Our blade holder hangs on a chromed 12 mm bar by two steel lugs. Each lug needs a bearing, so that the holder slides along the bar and tips about it by hand without scratching the chrome.

The lug is 2.5 mm thick with a 15 mm hole, and can be reached from both sides. The bearing must go in by hand, without tools, and stay put as the holder is pulled on and off the bar. The worst load is 81 N across the bar, when a narrow chisel is clamped at the holder's end. It works wet, with stone grit about. With two lugs per holder we need 8,000 a year.

Acetal slides well on chrome, does not swell much in water and springs enough to snap in, so the bush is one moulding without fasteners.

A 19 mm rim, 1.5 mm thick, stops against one face of the lug; a barb behind the other face holds it. The barb stands 0.32 mm proud of the hole's radius. To pass, the bush must shorten its circumference by 2 mm, and a 2.5 mm slit through one side allows that. Two slides in the mould form the groove between rim and barb. The bore is 12.2 mm, for a free fit on the bar. The bush is 5.5 mm long, so 81 N on 12 x 5.5 mm is only 1.2 MPa.

The part in FreeCAD (millimetres):

```python
"""Jig bush."""

import FreeCAD as App
import Part
from FreeCAD import Vector

BAR_D = 12
JIG_T = 2.5
LUG_HOLE = 15
BUSH_RIM = 19


def turned(*points):
    """A body of revolution about z, from (radius, z) corners."""
    corners = [Vector(x, 0, z) for x, z in points]
    profile = Part.Face(Part.makePolygon(corners + corners[:1]))
    return profile.revolve(Vector(0, 0, 0), Vector(0, 0, 1), 360)


def bush_slit():
    """Lets the bush close as it snaps into its lug."""
    return Part.makeBox(2.5, BUSH_RIM, 10, Vector(-1.25, -BUSH_RIM, -5))


bore, r, barb = BAR_D / 2 + 0.1, LUG_HOLE / 2 - 0.03, -JIG_T - 0.1
bush = turned(
    (bore, 1.5),
    (BUSH_RIM / 2, 1.5),
    (BUSH_RIM / 2, 0),
    (r, 0),
    (r, barb),
    (r + 0.35, barb - 0.2),
    (r - 0.3, barb - 1.4),
    (bore, barb - 1.4),
).cut(bush_slit())

result = bush
Part.show(result)
```
